A palletizing robot turns on a crossed-roller bearing that hangs inside its welded steel base, and this part carries that bearing under the base's 10 mm top plate, which has a 320 mm bore. Measured from the turning axis, the bearing's fixed ring is 297 to 380 mm in diameter and takes sixteen M12 screws from below on a 350 mm circle; three posts of the swing drive, 50 mm thick with 25 mm spigots 8 mm long and M16 screws, stand on a 500 mm circle at 0, 120 and 240 degrees. Seven ribs from the base's walls end at x = -214 (y = 0), x = 214 (y = ±100) and y = ±249 (x = 0 and -125). The arm brings an overturning moment of 4.6 kNm that turns with it, and the posts a torque of 3.7 kNm. 200 are needed a year.

The bearing needs a flat, stiff seat, and the moment must reach the ribs without bending the thin top plate. I plasma-cut the ring from S235 plate, 39.5 mm thick when finished, and weld it to the top plate, and then to the ribs. The ribs' welds come within 24 mm of the bearing's recess and 20 mm of the posts' bores, and would pull a finished seat out of flat. So the ring is milled, bored and tapped only after the base's last weld, from below with the base upside down, and the distortion of all these welds is cut away.

A recess 380.1 mm wide and 4.5 mm deep centres the bearing. The 322 mm bore leaves a 29 mm wide face for the fixed ring and keeps clear of the turning one. Three lobes carry the posts: each has a 25 mm bore for the spigot, and an M16 thread behind it. The drive's torque puts 3,700 / 0.25 / 3 = 4.9 kN sideways on each.

Seven horns reach out to the ribs. They are 28 mm wide where they meet them, and widen toward the ring to spread the load. The two at x = -125 are short, since they run straight into the posts' lobes.

The part in CadQuery (millimetres):

```python
"""Seat ring. Centres the slewing ring in a recess, whose floor is z = 0, and the reducer's posts by their spigots"""

from math import acos, cos, degrees, radians, sin
import cadquery as cq


def polar(centre, radius, angle):
    return centre[0] + radius * cos(radians(angle)), centre[1] + radius * sin(radians(angle))


def circle(diameter, count, first=0):
    return [polar((0, 0), diameter / 2, first + 360 * k / count) for k in range(count)]


def both(size):
    return -size, size


LEAD_IN = 0.8
BOX_SIZE = (650, 720)
BOX_T = 5
INSIDE_X = BOX_SIZE[0] / 2 - BOX_T
INSIDE_Y = BOX_SIZE[1] / 2 - BOX_T
SEAT_T = 35
SEAT_RIM = 4.5
NECK_SEAL = (290, 320, 15)
RING = (210, 380, 40)
RING_OUTER = circle(350, 16, 11.25)
RING_SEAT = RING[1] + 0.1  # F8: the ring drops in
POST_D = 50
POST_SPIGOT = (25, 8)
POST_CIRCLE = 500
POSTS = circle(POST_CIRCLE, 3)
SEAT_RIBS = [(x, -side * INSIDE_Y, side * 90) for x in (POSTS[1][0], 0) for side in both(1)] + [(INSIDE_X, y, 180) for y in both(100)]
SEAT_RIB = 106
SEAT_HORN = (80, 48, 14)


def seat(d, depth):
    """Bores with a lead-in: H7 for the spigots, F8 for the bearing's recess."""
    return (
        cq.Workplane("XZ")
        .polyline([(0, 0), (d / 2 + LEAD_IN, 0), (d / 2, LEAD_IN), (d / 2, depth), (0, depth)])
        .close()
        .revolve(360, (0, 0, 0), (0, 1, 0))
        .translate((0, 0, -SEAT_RIM))
    )


base = cq.Workplane("XY", origin=(0, 0, -SEAT_RIM))
height = SEAT_RIM + SEAT_T
disc_r = RING[1] / 2 + 12
ring = base.circle(disc_r).extrude(height)

# A lobe round each post, its flanks tangent to a circle inside the disc
post_x = POST_CIRCLE / 2
lobe_r = POST_D / 2 + 5
root_r = 0.6 * disc_r
flank = degrees(acos((root_r - lobe_r) / post_x))
lobe = (
    base.moveTo(*polar((0, 0), root_r, -flank))
    .lineTo(*polar((post_x, 0), lobe_r, -flank))
    .threePointArc((post_x + lobe_r, 0), polar((post_x, 0), lobe_r, flank))
    .lineTo(*polar((0, 0), root_r, flank))
    .close()
    .extrude(height)
)
for k in range(3):
    ring = ring.union(lobe.rotate((0, 0, 0), (0, 0, 1), 120 * k))

length, root, tip = SEAT_HORN
for x, y, turn in [*SEAT_RIBS, (-INSIDE_X, 0, 0)]:
    reach = length / 4 if x == POSTS[1][0] else length  # these two end in the posts' lobes
    half = tip + (root - tip) * reach / length
    horn = (
        base.polyline([(SEAT_RIB, -tip), (SEAT_RIB + reach, -half), (SEAT_RIB + reach, half), (SEAT_RIB, tip)])
        .close()
        .extrude(height)
        .rotate((0, 0, 0), (0, 0, 1), turn)
        .translate((x, y, 0))
    )
    ring = ring.union(horn)

ring = ring.cut(seat(RING_SEAT, SEAT_RIM))
ring = ring.cut(cq.Workplane("XY").circle(NECK_SEAL[1] / 2 + 1).extrude(SEAT_T))
ring = ring.cut(cq.Workplane("XY").pushPoints(RING_OUTER).circle(12 / 2).extrude(SEAT_T))
for x, y in POSTS:
    ring = ring.cut(seat(POST_SPIGOT[0], POST_SPIGOT[1] + 1).translate((x, y, 0)))
ring = ring.cut(cq.Workplane("XY").pushPoints(POSTS).circle(16 / 2).extrude(SEAT_T))

result = ring
```
